An oil cooler with three fans sits behind the waist of a worn machine, on two brackets. This is one of them. Datum: the top of the waist plate, at the front screw; x points back.

- Waist plate: 5 mm thick, with M5 x 16 screws from below at x = 0 and 16 mm. It ends at x = 38 mm.
- Cooler: its underside is at z = 27 mm, with M5 threads at x = 43 and 133 mm, fixed from below by M5 x 12 screws with 9.5 mm heads.
- The cooler reaches from x = 25 to 151 mm. Air passes down or up through it from x = 49 to 127 mm, so the bracket must cover little of it.
- Load: half of a 1 kg cooler set, taken as 25 N at x = 88 mm to allow for stumbles.
- Outdoor use, 80 a year.

Strength is not the problem here; screw access and free air are. The weakest section is at the front cooler screw, where the counterbore leaves thin walls. There 25 N at 45 mm gives 1.1 N m, or about 5 MPa.

I therefore make the arm as thin as the screws allow. The cooler's screw heads need 10 mm counterbores, and 1 mm of metal each side makes it 12 mm wide. The counterbores stop 6 mm below the top face, which leaves 6 mm of each M5 x 12 screw for the cooler's thread.

Over the waist plate the arm is a full 27 mm high, with two M5 threads 13 mm deep for the 11 mm of screw that comes through. Behind the plate the underside rises and tapers to 8 mm at the tip, as the load falls away.

It is milled from 6061-T6 and painted. Both sides are alike, so the one shape serves left and right.

The part in build123d (millimetres):

```python
"""Shelf arm. The datum, the top of the waist plate at the front screw, lies at x = 302, z = 55 here."""

from math import asin, atan2, cos, pi, radians, sin, tan
from build123d import *

PITCH = {2.5: 0.45, 3: 0.5, 4: 0.7, 5: 0.8, 6: 1, 8: 1.25, 10: 1.5, 12: 1.75}
CLEAR = {3: 3.4, 4: 4.5, 5: 5.5, 6: 6.6, 8: 9, 12: 12.5}
ARM_STEP = 50
PLATE_T = 5
SHELF_SCREWS = (302, 318)
COOLER_SCREWS = (345, 435)
SHELF_TOP = 82
ADD = Mode.ADD
CUT = Mode.SUBTRACT
X, Y, Z = Vector(1, 0, 0), Vector(0, 1, 0), Vector(0, 0, 1)
ACROSS = {"x": Plane.YZ, "y": Plane.XZ, "z": Plane.XY}


def belt(circles, grow=0):
    """The face inside a taut line that runs anticlockwise round circles (u, v, radius); a negative radius is a hollow."""
    circles = [(Vector(u, v), r + grow) for u, v, r in circles]
    runs = []
    for (a, ra), (b, rb) in zip(circles, circles[1:] + circles[:1]):
        heading = atan2((b - a).Y, (b - a).X) - asin((rb - ra) / (b - a).length)
        left = Vector(-sin(heading), cos(heading))
        runs.append((a - left * ra, b - left * rb, heading))
    edges = []
    for (centre, r), (_, start, before), (end, onward, after) in zip(circles, runs[-1:] + runs, runs):
        if (end - start).length > 1e-6:
            middle = before + ((after - before) % (2 * pi) if r > 0 else -((before - after) % (2 * pi))) / 2
            edges.append(Edge.make_three_point_arc(start, centre - Vector(-sin(middle), cos(middle)) * r, end))
        if (onward - end).length > 1e-6:
            edges.append(Edge.make_line(end, onward))
    return Face(Wire(edges))


def corner(before, point, after):
    """The circle (u, v, radius) that rounds a corner; its radius is negative in a right turn."""
    at, r = Vector(*point[:2]), point[2] if len(point) > 2 else 0
    a, b = (Vector(*before[:2]) - at).normalized(), (Vector(*after[:2]) - at).normalized()
    centre = at + (a + b) * (r / a.cross(b).length) if r else at
    return centre.X, centre.Y, r if b.cross(a).Z > 0 else -r


def outline(corners, grow=0):
    """The face inside corners (u, v) or (u, v, radius)."""
    if sum(a[0] * b[1] - a[1] * b[0] for a, b in zip(corners, corners[1:] + corners[:1])) < 0:
        corners = corners[::-1]
    return belt([corner(corners[k - 1], p, corners[(k + 1) % len(corners)]) for k, p in enumerate(corners)], grow)


def prism(sketch, axis, start, end, mode=ADD):
    """Extrudes a sketch along x (it lies in y, z), y (in x, z) or z (in x, y)."""
    way = {"x": X, "y": Y, "z": Z}[axis]
    extrude(Pos(way * start) * (ACROSS[axis] * sketch), amount=end - start, dir=way, mode=mode)


def turned(profile, mode=ADD, at=Location()):
    """Revolves a half section (radius, z, corner radius) about z."""
    revolve(at * (Plane.XZ * outline(profile)), Axis.Z.located(at), mode=mode)


def hole(at, way, d, depth, pitch=0, fit=False, sink=0, end="point"):
    """A hole from its mouth: drilled, tapped with a pitch, or reamed or bored to a fit. sink: its 90 degree countersink; end: point, flat, through, or mouth for the countersink alone."""
    r, core = d / 2, (d - pitch) / 2
    side = [(sink / 2, 0), (r, sink / 2 - r)] if sink else [(r, 0)]
    side += [(r, depth)] if end != "mouth" else []
    if end == "point":
        side += [(core, depth), (core, depth + 3 * pitch)] if pitch else []
        side.append((0, depth + 3 * pitch + core * tan(radians(20))))
    else:
        side.append((0, depth))
    turned([(0, 0), *side], CUT, Plane(at, z_dir=way).location)


def tapped(at, way, d, depth, end="point"):
    hole(at, way, d, depth, pitch=PITCH[d], end=end)


def through(at, way, d, depth, **more):
    hole(at, way, d, depth, end="through", **more)


low = ARM_STEP + PLATE_T
with BuildPart() as arm:
    prism(outline([(294, low), (338, low), (356, SHELF_TOP - 14, 10), (444, SHELF_TOP - 8, 3), (444, SHELF_TOP), (294, SHELF_TOP, 4)]), "y", -6, 6)
    for x in SHELF_SCREWS:
        tapped((x, 0, low), Z, 5, 13)
    for x in COOLER_SCREWS:
        through((x, 0, SHELF_TOP), -Z, CLEAR[5], SHELF_TOP - low)
        hole((x, 0, low), Z, 10, SHELF_TOP - low - 6, end="flat")

result = arm.part
```
